The drag stages of this turbomolecular pump use two carbon fibre tubes that spin at 60,000 rpm. Your part carries them on the shaft. Measure down from its top face, which meets the lowest bladed disc.

- Shaft: 7075 aluminium, seat 24.1 mm in diameter, down to 10 mm. The hub comes on from below.
- Tubes, bought to size: 104 x 101 mm, 44 mm long, and 88 x 85 mm, 39 mm long. Both end at 46 mm. At speed the outer one grows about 0.06 mm on the radius.
- Fixed parts: vanes 1 mm above the top face; a motor column of 32 mm radius from 7.8 mm down, open inside 27 mm radius, with the winding from 12 mm down; a grooved ring between 44.4 and 50.1 mm radius from 10 mm down.

The rotor is balanced in two planes, and the lower one is on this part, reached from below. It runs in vacuum at up to 90 °C. We build 1,500 pumps a year.

Speed decides the material. At the rim's 0.052 x 6,283 = 327 m/s even a free aluminium ring would see 2,810 x 327² = 300 MPa, so the hub is 7075-T6, turned.

Two stepped seats, each 5 mm long, take the tubes with 0.03 mm for adhesive. A 2 mm rim stops the outer tube and the underside of the web stops the inner one, so both end level. The rim should grow about as much as the outer tube, 0.06 mm, which spares the bond; that is an estimate to be tested.

The bore is 24 mm, 0.05 mm tight on the radius, and 10 mm long. The web is 7 mm thick, with a 3 mm recess in its top from 34 to 48 mm radius. What remains there has its middle 5 mm down, level with the middle of the bore. The pull of the rim therefore opens the bore evenly instead of tilting it.

A skirt inside the smaller tube holds twelve M2 threads at 40.5 mm radius for balance weights, open from below.

The part in CadQuery (millimetres):

```python
"""Drag hub."""

import cadquery as cq

HUB_SEAT = 12
LEAD_IN = 0.5
OUTER_SLEEVE_R = 52
INNER_SLEEVE_R = 44
SLEEVE_T = 1.5
BOND = 0.03
HUB_RIM = 2
HUB_WEB = 7
HUB_H = 12
HUB_RECESS = (34, 48, 3)  # inner radius, outer radius, depth
BOSS_R, BOSS_H, SKIRT_R, HUB_BLEND = 20, 10, 38.5, 1.5  # the boss centres the web on the bore, which then grows an even 0.03 at full speed
WEIGHT_HOLES = 12
WEIGHT_L = 2.5
HUB_WEIGHT_R = 40.5
HUB = [(INNER_SLEEVE_R - SLEEVE_T - BOND, -HUB_H), (INNER_SLEEVE_R - SLEEVE_T - BOND, -HUB_WEB), (OUTER_SLEEVE_R - SLEEVE_T - BOND, -HUB_WEB),
       (OUTER_SLEEVE_R - SLEEVE_T - BOND, -HUB_RIM), (OUTER_SLEEVE_R, -HUB_RIM), (OUTER_SLEEVE_R, 0)]


def weight_holes(radius, depth):
    """The ring of holes for the weights, up from the foot of the skirt."""
    return (
        cq.Workplane("XY", origin=(0, 0, -HUB_H))
        .polarArray(HUB_WEIGHT_R, 0, 360, WEIGHT_HOLES)
        .circle(radius)
        .extrude(depth)
    )


inner, outer, depth = HUB_RECESS
recess = cq.Workplane("XY").circle(outer).circle(inner).extrude(-depth)

result = (
    cq.Workplane("XZ")
    .polyline(HUB)
    .lineTo(HUB_SEAT + LEAD_IN, 0)
    .lineTo(HUB_SEAT, -LEAD_IN)
    .lineTo(HUB_SEAT, -BOSS_H)
    .lineTo(BOSS_R, -BOSS_H)
    .lineTo(BOSS_R, -HUB_WEB - HUB_BLEND)
    .tangentArcPoint((HUB_BLEND, HUB_BLEND))
    .lineTo(SKIRT_R - HUB_BLEND, -HUB_WEB)
    .tangentArcPoint((HUB_BLEND, -HUB_BLEND))
    .lineTo(SKIRT_R, -HUB_H)
    .close()
    .revolve(360, (0, 0, 0), (0, 1, 0))
    .cut(recess)
    .cut(weight_holes(1, WEIGHT_L + 0.6))
    .cut(weight_holes(0.8, WEIGHT_L + 1.5))
)
```
